Hub between a gearmotor and the side brush of a floor scrubber; two a machine, 1,000 a year.

Datum is the brush's flat top face, on the axis. The brush has three M5 threads on a 44 mm circle. The motor shaft comes down from above, 15 mm in diameter with a flat 1 mm deep, and ends 1 mm short of the datum. The motor's bracket is 30 mm above the datum, and under it hang four screw heads, 5 mm deep, on a 50 mm circle. One side of the bracket is folded down, its inner face 29 mm from the axis. Within 30 mm of the axis, the fold's sloping lower edge comes down to 5.4 mm above the datum.

The torque is 5 N m, with 10 N m at a stall. The hub must also hold the brush's weight when it is lifted. Water and detergent splash it all day, and worn brushes are changed on site.

The part is round and small, and its bore must run true with the face that carries the brush. It is turned from 6061 bar in one clamping, drilled and tapped. Left bare, it suits neutral detergents only.

A flange 60 mm across and 4 mm thick takes the three M5 screws. At a stall each carries 10 N m/(3 × 0.022 m) = 150 N, which is little. The boss above is 32 mm across, so the screws' heads pass it with almost 2 mm to spare.

The boss ends 24 mm above the brush, 6 mm under the bracket. It also stays inside the ring of motor screws. The flange's rim passes 1.4 mm under the bracket's fold, or 0.4 mm if the hub is pushed up until the shaft meets the brush, and the M5 heads pass inside the fold with almost 3 mm to spare, so nothing touches as it turns.

A radial M6 set screw, 15 mm up, bears on the shaft's flat. It carries the torque and stops the hub dropping off, and one key frees it for a brush change.

CAD program (build123d, mm):

```python
"""Brush hub."""

import math
from functools import cache
from build123d import *

def circle_of(radius, count, first=0, about=(0, 0)):
    return [(about[0] + radius * math.cos(a := math.radians(first + 360 * i / count)), about[1] + radius * math.sin(a)) for i in range(count)]


CLEAR = {3: 3.4, 4: 4.5, 5: 5.5, 6: 6.6, 8: 9, 10: 11}  # clearance holes
HUB_SCREW = 15
BRUSH_BOLTS = circle_of(22, 3, 60)


def holes(d, points, plane=Plane.XY, reach=12):
    """Holes in the piece being built, as far as reach to either side of the plane."""
    with Locations(*[plane * Pos(*p) for p in points]):
        Cylinder(d / 2, 2 * reach, mode=Mode.SUBTRACT)


def revolved(points):
    """The body of revolution about z of a profile (radius, z)."""
    return Solid.revolve(Face(Wire.make_polygon([(r, 0, z) for r, z in points])), 360, Axis.Z)


def brush_hub_profile():
    return [(7.5, 0), (30, 0), (30, 4), (16, 4), (16, 23), (15, 24), (7.5, 24)]


@cache
def make_brush_hub():
    with BuildPart() as hub:
        add(revolved(brush_hub_profile()))
        holes(CLEAR[5], BRUSH_BOLTS)
        holes(6, [(0, HUB_SCREW)], Plane.YZ.offset(12), 6)
    return hub.part


result = make_brush_hub()
```
